- Seals the lid of a small electronics box on a robot's base to IP 64.
- Box rim: 130 × 140 mm outside, corner radius 10 mm, walls 5 mm wide. A post in each corner reaches 13 mm in from both outer sides.
- Lid: flat steel, 3 mm thick, same outline.
- Four M5 screws pass through at 115 × 125 mm, centred on the box.
- Leads and plugs stand inside; the seal may reach only slightly past the walls.
- Oil mist and splashes, up to 55 °C; the lid is opened now and then for service.
- 1,000 a year.

Both faces are flat, so a flat gasket does the job without a groove in the casting. NBR stands the oil mist. It is closed-cell sponge, 2 mm thick, and a steel washer 5.3 × 9 × 1 mm round each screw stops the lid at 1 mm, a squeeze of one half.

Solid NBR, 1 mm thick and drawn down to 0.8 mm, would get its squeeze of one fifth only near the screws, and would miss IP 64 at the middle of the sides. At 60 Shore A it takes about 5.4 MPa for one fifth, or 27 N per mm of the 5 mm wall. Over the 125 mm between two screws, half the lid's width as a beam (I = 65 × 3³ / 12 = 146 mm⁴) would bow by 5 × 27 × 125⁴ / (384 × 210,000 × 146) = 2.8 mm, and only 0.2 mm of squeeze is there to lose. The sponge presses with only about 1 N per mm, which bows the lid by some 0.1 mm and leaves 0.9 mm of squeeze there. It takes a set in time, so renew it if it no longer springs back when the lid is off.

The screw holes are 9 mm wide for the washers, which leaves 4.7 mm of sponge toward the window and 2 mm at the outer corner, so lift it with care. On the inner side of each hole only about 1 mm of sponge bears on the post (13 − 7.5 − 4.5), too little to trust against water that creeps down the screw, so a rubber-bonded sealing washer, 1 mm thick, goes under each screw head as well. The box's designer is asked for four of each washer, and for a lid that stands 1 mm over the rim. The M5 × 12 screws can stay, as they reach 12 − 1 − 3 − 1 = 7 mm into the posts.

A steel-rule die cuts outline, window and holes in one stroke. The outline follows the rim. The sides are 6 mm wide, so they cover the 5 mm wall and reach 1 mm inside it.

The window has slanting corners instead of following each post. That leaves the 4.7 mm of sponge between the 9 mm screw holes and the window, where a window 1 mm clear of the post would leave only 2 mm, so the corners are less likely to tear when the gasket is lifted. The washers fill the holes and hold it in place.

The part in CadQuery (millimetres):

```python
"""Lid gasket."""

import math
import cadquery as cq

GASKET_T = 2  # closed-cell NBR sponge, drawn free; the lid squeezes it to 1
STOP_WASHER_D = 9  # a washer 5.3x9x1 round each screw stops the lid
RESOLVER_BOX_W, RESOLVER_BOX_H = 130, 140


def corners(w, h):
    return [(i * w / 2, j * h / 2) for i, j in ((1, 1), (-1, 1), (-1, -1), (1, -1))]


def lid_holes(w, h, inset=7.5):
    """At the corners."""
    return corners(w - 2 * inset, h - 2 * inset)


LID_WINDOW = sorted(
    corners(RESOLVER_BOX_W - 12, RESOLVER_BOX_H - 44) + corners(RESOLVER_BOX_W - 44, RESOLVER_BOX_H - 12),
    key=lambda p: math.atan2(*p),
)

window = cq.Workplane("XY").polyline(LID_WINDOW).close().extrude(GASKET_T).edges("|Z").fillet(3)

result = (
    cq.Workplane("XY")
    .rect(RESOLVER_BOX_W, RESOLVER_BOX_H)
    .extrude(GASKET_T)
    .edges("|Z")
    .fillet(10)
    .cut(window)
    .faces(">Z")
    .workplane(origin=(0, 0, 0))
    .pushPoints(lid_holes(RESOLVER_BOX_W, RESOLVER_BOX_H))
    .hole(STOP_WASHER_D)
)
```
